A welding robot's carriage runs on a floor bed built in sections 2,205 mm long, and this wall is one long side of a section. Measure from the middle of its lower edge. Three 120 mm square cross members meet the inner face at 0 and ±1,042.5, standing level with the lower edge. A 45 mm profile guide runs along the outer face, centred 299 up, with M12 screws every 105 out to ±1,050. Its blocks are 120 high, and a sheet roof on the wall's top hangs 19 down above them, held by M6 screws at ±151.25 and ±951.25. Splice plates, 260 × 120 and centred 214 up, bridge the joints inside, with M12 bolts 100 from the joint at ±35 and 12 mm dowels 50 from it. Feet stand up to 1,600 apart. One of the bed's two joints is 102.5 from a foot, the other 707.5 from one foot and 892.5 from the next. The carriage puts up to 6 kN on the wall. We need 600 a year.

The wall has to hold the guide straight between feet, and it gets welded, so I cut it by laser from 25 mm S355 plate. Standing 381 high, it is stiff: 6 kN in the middle of 1,600 mm of unbroken wall bends it by F·L³/48EI = 0.02 mm. The joint near the middle of a span is far softer. If the laser-cut ends don't touch there, 6 kN puts 6,000 × 707.5 × 892.5/1,600 = 2.4 million N·mm on the 12 mm thick splice plate. Bending over the 100 mm between its dowels, the plate lets the wall sag 0.26 mm, leaving out the guide's help. It also turns on them, as each end has only one. The two bolts there, 61 from the dowel, hold 2 × 70,000 × 0.15 × 61 = 1.3 million even if they are 12.9, at 70 kN each and a friction of 0.15. So the wall sags further, until its ends meet. I ask the designer of the feet for one more pair, in the 892.5 gap and 102.5 from that joint, as at the other. The far dowel is then 152.5 from a foot, so a plate carries at most 6,000 × 152.5 = 0.9 million, and its share of the sag is under 0.05 mm. The splice plates get 12.9 bolts, which hold that. With 8.8 ones, at 42 kN each, the plate would slip at 2 × 42,000 × 0.15 × 61 = 0.77 million. The 24 mm of thread in the wall is two diameters, enough for 12.9, and a foot is welded to the plain outer face, so the wall needs no further cut for either. The height follows from the blocks. Their top is at 359, the roof's lip needs 19, and 3 mm is left between them.

Laser and welding don't give a guide seat, so a band 46 wide is milled 2 deep. Its lower edge is the shoulder that the guide rests on. The 23 mm left behind it gives the M12 threads nearly two diameters. On the inner face 1 mm is milled off where the splice plates sit, which brings the guide seats of two sections flush. The dowel holes are reamed.

An 8 mm hole at each cross member holds the wall on the mill and vents the closed box after welding. Both rims are broken 0.5.

The part in OpenSCAD (millimetres):

```openscad
// Side wall. y is up, and the outer face lies on z = 0.

$fn = 96;

eps = 0.1;
M6_PITCH = 1;  // ISO 261 coarse
EDGE = 0.5;
FACING = 1;  // milled off the seats after welding

function pair(half, middle = 0) = [middle - half, middle + half];
function row(count, pitch, middle = 0) =
    [for (k = [0 : count - 1]) middle + (k - (count - 1) / 2) * pitch];

SECTION_L = 2205;
BED_Z = 66;
WALL_T = 25;
WALL_H = 381;
MEMBER = 120;
MEMBER_X = row(3, (SECTION_L - MEMBER) / 2);
SPLICE_L = 260;
SPLICE_H = 120;
SPLICE_Z = 280;
SPLICE_BOLT_X = 100;
SPLICE_BOLT_Z = 35;
SPLICE_PIN_X = 50;
GUIDE_Z = 365;
GUIDE_SEAT = 2;
GUIDE_W = 45;
GUIDE_PITCH = 105;
COVER_L = SECTION_L / 2;
COVER_SCREW_X = pair(400);
TOOLING_D = 8;  // holes that hold a piece on the mill's plate

// A blind hole, down from the origin.
module hole(d, depth) {
    translate([0, 0, -depth])
        cylinder(d = d, h = depth + eps);
}

// A hole through the wall's thickness.
module through_hole(d) {
    translate([0, 0, -WALL_T - eps])
        cylinder(d = d, h = WALL_T + 2 * eps);
}

// A thread at its major diameter; a blind one is drilled three pitches deeper.
module blind_tap(m, pitch, depth) {
    hole(m, depth);
    hole(m - pitch, depth + 3 * pitch);
}

// An oblong machined face or pocket floor.
module flat(length, width, stock, corner) {
    linear_extrude(stock)
        offset(r = corner) offset(delta = -corner)
            square([length, width], center = true);
}

// The plate, with a chamfer round both faces.
module plate() {
    hull() {
        translate([-SECTION_L / 2, 0, EDGE - WALL_T])
            cube([SECTION_L, WALL_H, WALL_T - 2 * EDGE]);
        translate([EDGE - SECTION_L / 2, EDGE, -WALL_T])
            cube([SECTION_L - 2 * EDGE, WALL_H - 2 * EDGE, WALL_T]);
    }
}

difference() {
    plate();

    // they also vent the cross members
    for (x = MEMBER_X)
        translate([x, MEMBER / 2, 0]) through_hole(TOOLING_D);

    // its lower edge is the guide's shoulder
    translate([0, GUIDE_Z - BED_Z + 0.5, -GUIDE_SEAT])
        flat(SECTION_L + 20, GUIDE_W + 1, GUIDE_SEAT + eps, 4);

    // the splice plates' seats bring the guide seats of two sections flush
    for (x = pair(SECTION_L / 2 - SPLICE_L / 4))
        translate([x, SPLICE_Z - BED_Z, -WALL_T - eps])
            flat(SPLICE_L / 2 + 12, SPLICE_H + 8, FACING + eps, 4);

    // M12 for the guide
    for (x = row(floor(SECTION_L / GUIDE_PITCH), GUIDE_PITCH))
        translate([x, GUIDE_Z - BED_Z, 0]) through_hole(12);

    // M12 for the splice plates' 12.9 bolts
    for (x = pair(SECTION_L / 2 - SPLICE_BOLT_X), y = pair(SPLICE_BOLT_Z, SPLICE_Z - BED_Z))
        translate([x, y, 0]) through_hole(12);

    // reamed for the splice pins
    for (x = pair(SECTION_L / 2 - SPLICE_PIN_X))
        translate([x, SPLICE_Z - BED_Z, 0]) through_hole(12);

    // M6 for the cover screws
    for (x = row(2, COVER_L), u = COVER_SCREW_X)
        translate([x + u, WALL_H, -WALL_T / 2])
            rotate([-90, 0, 0]) blind_tap(6, M6_PITCH, 14);
}
```
